The front caster of a robot vacuum swivels endlessly on a steel stem, and this bearing carries the stem in the ABS chassis. Taking the lower mouth of the chassis' bore as zero, the bore is 8.46 mm wide there, narrows by 0.5° a side and ends at 21 mm; the stem is 5 mm thick up to a shoulder at 17 mm and 4 mm thick above it, and its 8 mm collar turns 0.5 mm below the mouth. The wheel contact trails the stem by 6 mm, the load reaches 28 N upward and 18 N sideways at 20 mm below the mouth, dust and damp are constant, and 100,000 are needed a year.

Steel turns easily in acetal without oil, and damp does not swell it much, so the bush is an acetal moulding.

The stem's shoulder carries the upward load on a step in the bore, between 5 and 4.15 mm diameter. That ring is 6.1 mm², so 28 N gives 4.6 MPa. Its small radius keeps friction low: with a coefficient of 0.2 it takes about 13 N·mm to turn. At the 6 mm trail the load also tilts the stem with 168 N·mm, which presses it against both ends of the bush with 8 N and adds about 7 N·mm. The swivel thus needs about 20 N·mm, which 4 N at the trail overcomes.

The bush fills the whole 21 mm of the bore, because the side load acts well below it and length reduces the forces at both ends. The upper 4 mm guide the stem's tip with 0.15 mm of play.

Outside, it starts at 8.5 mm and follows the chassis' taper, so it tightens as it is pushed home; a chamfer starts it. The lower bore narrows from 5.5 to 5.16 mm, which lets the core pin draw out.

The model, in build123d:

```python
"""Caster bush. A long acetal bearing for the stem. The lower mouth of the chassis' bore, the brief's zero, lies at z = 29."""

import math
from build123d import *

DRAFT = 0.5
LEAD = 0.4  # lead-in chamfers
CASTER_WELL_Z = 29
STEM_D = 5
STEM_TIP_D = 4
STEM_SHOULDER_Z = 46
CASTER_BUSH_D = 8.5
CASTER_BUSH_TOP = 50
CUT = Mode.SUBTRACT


def discs(d, *places):
    with BuildSketch() as outline:
        with Locations(*(places or [(0, 0)])):
            Circle(d / 2)
    return outline.sketch


def profile(*steps):
    """A closed outline of lines; a step of two points is an arc through the first to the second."""
    here, edges = steps[0], []
    for step in (*steps[1:], steps[0]):
        if isinstance(step[0], tuple):
            edges.append(Edge.make_three_point_arc(here, *step))
            here = step[1]
        elif math.dist(step, here) > 1e-6:
            edges.append(Edge.make_line(here, step))
            here = step
    with BuildSketch() as outline:
        add(Face(Wire(edges)))
    return outline.sketch


def drawn(outline, z0, z1, draft=DRAFT):
    """An outline extruded from z0 to z1, narrowing on its way by the draft."""
    solids = []
    for face in outline.faces():
        solid = Solid.extrude(Pos(0, 0, z0) * face, (0, 0, z1 - z0))
        if draft:
            walls = [f for f in solid.faces() if abs(f.normal_at().Z) < 0.5]
            solid = solid.draft(walls, Plane((0, 0, z0), z_dir=(0, 0, z1 - z0)), draft)
        solids.append(solid)
    return Part(solids)


def pad(outline, z0, z1, draft=DRAFT):
    add(drawn(outline, z0, z1, draft))


def pocket(outline, z0, z1, draft=DRAFT):
    add(drawn(outline, z0, z1, draft), mode=CUT)


def turned(*steps):
    """A profile in (radius, z), revolved about z."""
    with BuildPart() as body:
        revolve(Plane.XZ * profile(*steps), Axis.Z)
    return body.part


def caster_bush_bore():
    r = STEM_D / 2 + 0.25
    return turned((0, CASTER_WELL_Z), (r + LEAD, CASTER_WELL_Z), (r, CASTER_WELL_Z + LEAD), (r - 0.17, STEM_SHOULDER_Z), (0, STEM_SHOULDER_Z))


with BuildPart() as bush:
    pad(discs(CASTER_BUSH_D), CASTER_WELL_Z, CASTER_BUSH_TOP)
    chamfer(bush.edges().sort_by(Axis.Z)[-1], LEAD)
    add(caster_bush_bore(), mode=CUT)
    pocket(discs(STEM_TIP_D + 0.15), STEM_SHOULDER_Z, CASTER_BUSH_TOP, 0)

result = bush.part
```
